The nose of a router spindle: it holds the two front bearings true to the motor housing. Zero is the housing's front face, forwards positive. The aluminium housing is 82 mm wide and 93 mm high, has a 72 mm bore and M5 threads at 15 mm to either side and 39.5 mm above and below the axis. Cooling air leaves through its four corners, outside a radius of 39 mm and more than 26 mm to either side, and must get out. The bearings, 47 mm outside, fill -1 to 33 mm with their spacer. A cap, 74 mm across, closes the front at 36 mm with four M4 screws on a 60 mm circle and presses the outer rings back. A 30 mm shaft collar turns behind them. The cutter pushes 300 N sideways, 87 mm ahead of zero, and 200 N rearwards. Wood dust must stay out of the joint. 3,000 a year.

Steel, because the bearing rings are steel: an aluminium bore of 47 mm would open by 0.02 mm over 40 K and let them move. I turn it from C45, then grind the bearing bore and the spigot that centres it, and phosphate the rest.

The spigot is 8 mm long and 0.03 mm under the housing's bore. Its groove squeezes a 1.5 mm O-ring by 20%. Inside, a shoulder of 42.4 mm bore touches only the outer ring, and a 31 mm bore clears the collar by 0.5 mm.

The flange is a 78 mm disc, 8 mm thick, with ears above and below only, so that the corners stay open to the air. Four M5 screws sit sunk in the ears. The side load makes 26 N m at the flange, about 200 N on the worst screw. The nose is 74 mm across, which leaves 13.5 mm of wall for the cap's M4 threads.

The part in CadQuery (millimetres):

```python
"""Front seat."""

import math
import cadquery as cq

WIDTH = 82
LENGTH = 176
BORE = 72
END_HOLES = (30, 79)  # screws into the housing: pitch across and up
TAPS = {3: (2.5, 7, 8.5), 4: (3.3, 13, 16), 5: (4.2, 15, 18), 6: (5, 11, 13.5)}  # drill, thread depth, hole depth
CLEAR = {4: 4.5, 5: 5.5}
COUNTERBORE = {4: (7.5, 4.3), 5: (9, 5.2)}
FRONT_BRG = (25, 47, 12)
FRONT_BRG_AT = 175
SPIGOT, SPIGOT_D = 8, BORE - 0.03
SEAL_ROOT = 69.6
SEAL_GROOVE = (4.5, 6.5)
RING_LAND = 42.4
NOSE_D, NOSE, FLANGE_D, FLANGE = 74, 36, 78, 8
EAR_TOP, EAR_WIDE, EAR_SLOPE, EAR_ROOT = 45, 38, 25, 7
CAP_CIRCLE = 60  # screws of the cap
COLLAR_D = 30


def turned(profile):
    """Revolves a list of (diameter, z) about Z."""
    return cq.Workplane("XZ").polyline([(d / 2, z) for d, z in profile]).close().revolve(360, (0, 0, 0), (0, 1, 0))


def blind_hole(d, deep, mouth, mouth_deep):
    """A drilled hole down from z = 0, with the drill's point and a wider mouth."""
    return [(0, 0), (mouth, 0), (mouth, -mouth_deep), (d, -mouth_deep), (d, -deep), (0, -deep - 0.18 * d)]


def tapped(size, places):
    drill, threaded, deep = TAPS[size]
    hole = turned(blind_hole(drill, deep, size, threaded)).val()
    return places.eachpoint(lambda at: hole.moved(at), True)


def front_flange():
    foot = EAR_WIDE / 2 + EAR_TOP * math.tan(math.radians(EAR_SLOPE))
    ears = [(foot, 0), (EAR_WIDE / 2, EAR_TOP), (-EAR_WIDE / 2, EAR_TOP), (-foot, 0), (-EAR_WIDE / 2, -EAR_TOP), (EAR_WIDE / 2, -EAR_TOP)]
    return (
        cq.Workplane("XY")
        .polyline(ears).close().extrude(FLANGE)
        .cut(cq.Workplane("XY").rect(2 * WIDTH, FLANGE_D / 2).extrude(FLANGE))
        .union(cq.Workplane("XY").circle(FLANGE_D / 2).extrude(FLANGE))
        .edges("|Z").filter(lambda e: 1 < abs(e.Center().y) < EAR_TOP - 1).fillet(EAR_ROOT)
        .edges("|Z").filter(lambda e: abs(e.Center().y) > EAR_TOP - 1).fillet(1.5)
    )


SEAT_FLOOR = FRONT_BRG_AT - LENGTH

FRONT_SEAT_BORE = [
    (FRONT_BRG[1] + 1, NOSE),
    (FRONT_BRG[1], NOSE - 0.5),
    (FRONT_BRG[1], SEAT_FLOOR),
    (RING_LAND, SEAT_FLOOR),
    (RING_LAND, SEAT_FLOOR - 1),
    (COLLAR_D + 1, SEAT_FLOOR - 1),
    (COLLAR_D + 1, -SPIGOT),
]
SPIGOT_OUT = [(SPIGOT_D - 1, -SPIGOT), (SPIGOT_D, -SPIGOT + 0.5), (SPIGOT_D, 0)]
NOSE_OUT = [(NOSE_D, FLANGE), (NOSE_D, NOSE - 0.3), (NOSE_D - 0.6, NOSE)]


def seal_groove():
    start, end = (-z for z in SEAL_GROOVE)
    return turned([(SEAL_ROOT, start), (BORE, start), (BORE, end), (SEAL_ROOT, end)])


seat = (
    front_flange()
    .union(turned([(0, -SPIGOT), *SPIGOT_OUT, *NOSE_OUT, (0, NOSE)]))
    .cut(turned([(0, NOSE), *FRONT_SEAT_BORE, (0, -SPIGOT)]))  # housing seat 7005
    .cut(seal_groove())
)
seat = (
    seat.copyWorkplane(cq.Workplane("XY", origin=(0, 0, FLANGE)))
    .rarray(*END_HOLES, 2, 2)
    .cboreHole(CLEAR[5], *COUNTERBORE[5], FLANGE)
)
cap_screws = cq.Workplane("XY", origin=(0, 0, NOSE)).polarArray(CAP_CIRCLE / 2, 45, 360, 4)
seat = seat.cut(tapped(4, cap_screws))

result = seat
```
